- Closes the back of an air valve in a tool changer, carries the valve's spring and limits the ball's opening.
- Depths are from the block's back face, which bolts flat against a robot plate; nothing may stand proud.
- Hole in the block: 10.6 mm to 1.7 deep, 9 mm to 3.4, M8 x 0.75 to 12.8, then a 7.3 mm chamber.
- Ball: 6.35 mm, centre 19.54 deep when shut. It must open 1.5 mm and no more.
- Spring: 6 mm outside, 5 mm inside; its near end sits 11.7 deep.
- O-ring supplied: 6.5 x 1.5.
- Air at 0.7 MPa, 45 N on the 9 mm bore.
- Taken out with a hand tool when a circuit is converted to vacuum.
- 6,000 a year.

At 45 N the strength hardly matters; low mass and quick machining do. So the plug is turned from 6061-T6 bar and anodised.

A 10.4 mm head, 1.5 mm thick, seats in the counterbore and ends 0.2 mm below the back face. The O-ring lies in the relief between head and thread, on a 6.6 mm root. In the 9 mm bore that leaves 1.2 mm for a 1.5 mm cord, a 20% squeeze, and needs no extra length for a separate groove.

The M8 thread is 8 mm long and its front shoulder is the spring's seat. From there a 4.7 mm nose stands inside the spring and keeps it central. It is 3.17 mm long, so the ball meets it after 1.5 mm of opening, before the coils close up.

A broached 4 mm hexagon socket, 3 mm deep, takes a common key. The drilled hole runs 1 mm further as room for chips.

The model, in CadQuery:

```python
"""Valve plug. Closes a valve chamber; the origin is the middle of the spring's seat"""

from math import cos, radians, sqrt, tan
import cadquery as cq

BODY_T = 25
EDGE = 0.3                                   # edge break and small lead-in
LEAD = 0.5                                   # lead-in of seats and threads
DRILL_POINT = 118
SLIP_PLAY = 0.05
THROAT_D = 5
SEAT_Z = -3.5                                # the ball's seat; this, VALVE_BALL_Z and PLUG_Z are from the block's front face, BODY_T from its back
VALVE_BALL_D = 6.35
VALVE_LIFT = 1.5
VALVE_BALL_Z = SEAT_Z - sqrt(VALVE_BALL_D ** 2 - THROAT_D ** 2) / 2
PLUG_THREAD = 8
PLUG_THREAD_L = 8
PLUG_HEAD_D = 10.4
PLUG_HEAD_T = 1.5
PLUG_CB_DEPTH = 1.7
PLUG_GROOVE_D = 6.6
PLUG_GROOVE_W = 2
PLUG_HEAD_Z = -PLUG_THREAD_L - PLUG_GROOVE_W
PLUG_Z, PLUG_L = PLUG_CB_DEPTH - BODY_T - PLUG_HEAD_Z, PLUG_HEAD_T - PLUG_HEAD_Z
PLUG_NOSE_D, PLUG_NOSE_L = 4.7, VALVE_BALL_Z - VALVE_BALL_D / 2 - VALVE_LIFT - PLUG_Z     # stops the open ball
PLUG_KEY, PLUG_KEY_DEPTH, PLUG_DRILL_DEPTH = 4, 3, 4


def half_section(*corners):
    """The sketch of a round piece or hole, from (diameter, z) corners, to revolve about Z."""
    return cq.Workplane("XZ").polyline([(d / 2, z) for d, z in corners]).close()


def point(d):
    """The length of a twist drill's point."""
    return d / 2 / tan(radians(DRILL_POINT / 2))


plug = half_section(
    (0, PLUG_NOSE_L), (PLUG_NOSE_D - 2 * LEAD, PLUG_NOSE_L), (PLUG_NOSE_D, PLUG_NOSE_L - LEAD), (PLUG_NOSE_D, 0),
    (PLUG_THREAD - 2 * LEAD, 0), (PLUG_THREAD, -LEAD), (PLUG_THREAD, EDGE - PLUG_THREAD_L),
    (PLUG_THREAD - 2 * EDGE, -PLUG_THREAD_L), (PLUG_GROOVE_D, -PLUG_THREAD_L), (PLUG_GROOVE_D, PLUG_HEAD_Z),
    (PLUG_HEAD_D, PLUG_HEAD_Z), (PLUG_HEAD_D, -PLUG_L), (0, -PLUG_L),
).revolve(360, (0, 0), (0, 1))

# Hexagon socket, with chip room below it
drilling = half_section(
    (0, -PLUG_L), (PLUG_KEY + 2 * LEAD, -PLUG_L), (PLUG_KEY, LEAD - PLUG_L), (PLUG_KEY, PLUG_DRILL_DEPTH - PLUG_L),
    (0, PLUG_DRILL_DEPTH + point(PLUG_KEY) - PLUG_L),
).revolve(360, (0, 0), (0, 1))
socket = (
    cq.Workplane("XY", origin=(0, 0, -PLUG_L))
    .polygon(6, (PLUG_KEY + SLIP_PLAY) / cos(radians(30)))
    .extrude(PLUG_KEY_DEPTH)
)

result = plug.cut(drilling).cut(socket)
```
